Design the closure for the underside of a small buffer blister: a dome with a Ø19.4 mm flange, filled with 170 µL of water-based buffer. It is heat-sealed to the flange above and to a plastic seat, Ø19.6, below. In the middle of the seat is a Ø10 well with a moulded point 0.2 mm beneath this part. When a reader presses the Ø12.4 dome with at most 80 N, the closure must burst on the point; before that it must keep the buffer from drying out at 15 to 40 °C, with no bare metal in contact with it.

It has to be a vapour barrier that breaks easily, which points to thin aluminium with little stretch. I take push-through lidding in 1050-H14, 0.05 mm thick, of which only 0.02 is metal. The rest is heat-seal lacquer, which bonds to flange and seat and keeps the buffer off the aluminium.

The available pressure is 80 N over 121 mm², or 6.6 bar. I estimate that the foil, stretched over the Ø10 well and onto the point, bursts at about 1.6 bar. That leaves a good part of the force for crushing the dome, but it must be tested on real foil.

The shape is a plain disc of Ø19.4, the same as the flange, so it needs no turning into position and has 0.1 mm of room all round in its seat. It is blanked from the web. Pinholes would let the buffer dry out, so the web must be free of them.

CAD program (OpenSCAD, mm):

```openscad
// Blister foil.

$fn = 96;

blister_d = 19.4;
foil_t = 0.05;  // push-through lidding: 0.02 of it is aluminium, the rest lacquer

cylinder(d = blister_d, h = foil_t);
```
